At the top of a small lift tower, this part steadies the upper end of the lead screw and stops the carriage's upward travel. From the screw's axis and the top face of the tower's spine: the spine is 44 mm wide, lies 27 to 37 mm behind the axis, and has two M4 threads 12 mm either side of centre, 32 mm back. The screw carries a 6 x 19 x 6 mm bearing from 2.5 to 8.5 mm up, which must float endwise by 0.5 mm each way; a sleeve of the tower's cap comes down to 9 mm. The cap's two bosses land at 12 mm, 14 mm either side and 10.5 mm forward, and take M3 screws. An 8 mm rubber buffer sits underneath, 16 mm to the left of the axis, and takes up to 80 N upward. The tower is 57 mm wide inside. One per instrument, 100 a year.

The bearing must float endwise, so the block has to guide it without clamping it. I mill a 44 x 53 x 12 mm block from 6061 aluminium. All its features open upward, so one set-up cuts them and a second only faces the block to thickness.

The 19 mm seat is 10 mm deep and leaves a 2 mm floor with a 16 mm hole for the screw. That floor is 0.5 mm below the bearing, which gives the float. The seat is bored to H7, 0 to 0.021 mm over 19, so that the bearing's outer ring slides in it. Ahead of the seat stands a 6.5 mm wall.

When the carriage runs into the buffer, 80 N lifts the block 27 mm in front of the spine. At the two screws, 32 mm from the load, the counterbores leave at least 29 x 12 mm of section, so the stress is at most 80 x 32 / 696 = 4 MPa. Two M4 screws in 4.2 mm deep counterbores hold it down, and two M3 threads take the cap.

CAD program (build123d, mm):

```python
"""Top block, drawn where it sits in the instrument: the screw's axis is at x = 0, y = 261.5, the spine's top face at z = 407, and forward is -Y."""

from build123d import *

UP = (0, 0, 1)
HANG = (Align.CENTER, Align.CENTER, Align.MAX)
CLEAR = {3: 3.4, 4: 4.5, 5: 5.5}
SHEET = 1.5
EDGE = 0.3  # lead-in of the bearing's seat
TOWER_BACK = 300
SPINE_W, SPINE_T, SPINE_TOP, SPINE_BOLT_X = 44, 10, 407, 12
SPINE_Y = TOWER_BACK - SHEET - SPINE_T
SCREW_OFF = 27
SCREW_BEARING = (6, 19, 6)  # 626
LIFT_Y = SPINE_Y - SCREW_OFF
TOP_BLOCK_H = 12
TOP_BEARING_Z, FLOAT = SPINE_TOP + 2.5, 0.5
CAP_SCREWS = [(-14, 251), (14, 251)]


def level(points, z):
    return [(x, y, z) for x, y in points]


def facing(way, point, x=None):
    """A place whose z axis points this way."""
    return Plane(origin=point, x_dir=x, z_dir=way).location


SPINE_POINTS = [(x, SPINE_Y + SPINE_T / 2) for x in (-SPINE_BOLT_X, SPINE_BOLT_X)]


def block(x0, x1, y0, y1, z0, z1, mode=Mode.ADD):
    with Locations(((x0 + x1) / 2, (y0 + y1) / 2, (z0 + z1) / 2)):
        Box(abs(x1 - x0), abs(y1 - y0), abs(z1 - z0), mode=mode)


def holes(way, points, d, depth, sink=0):
    """Holes in a face that looks this way; sink is the diameter of a countersink or lead-in."""
    with Locations(*[facing(way, p) for p in points]):
        Cylinder(d / 2, depth, align=HANG, mode=Mode.SUBTRACT)
        if sink:
            Cone(d / 2, sink / 2, (sink - d) / 2, align=HANG, mode=Mode.SUBTRACT)


top = SPINE_TOP + TOP_BLOCK_H
with BuildPart() as p:
    block(-SPINE_W / 2, SPINE_W / 2, LIFT_Y - 16, SPINE_Y + SPINE_T, SPINE_TOP, top)
    fillet(p.edges().filter_by(Axis.Z), 2)
    holes(UP, [(0, LIFT_Y, top)], SCREW_BEARING[1], top - TOP_BEARING_Z + FLOAT, SCREW_BEARING[1] + 2 * EDGE)  # the bearing floats here
    holes(UP, [(0, LIFT_Y, top)], 16, TOP_BLOCK_H)
    holes(UP, level(CAP_SCREWS, top), 3, TOP_BLOCK_H)
    for d, depth in ((CLEAR[4], TOP_BLOCK_H), (7.5, 4.2)):
        holes(UP, level(SPINE_POINTS, top), d, depth)

result = p.part
```
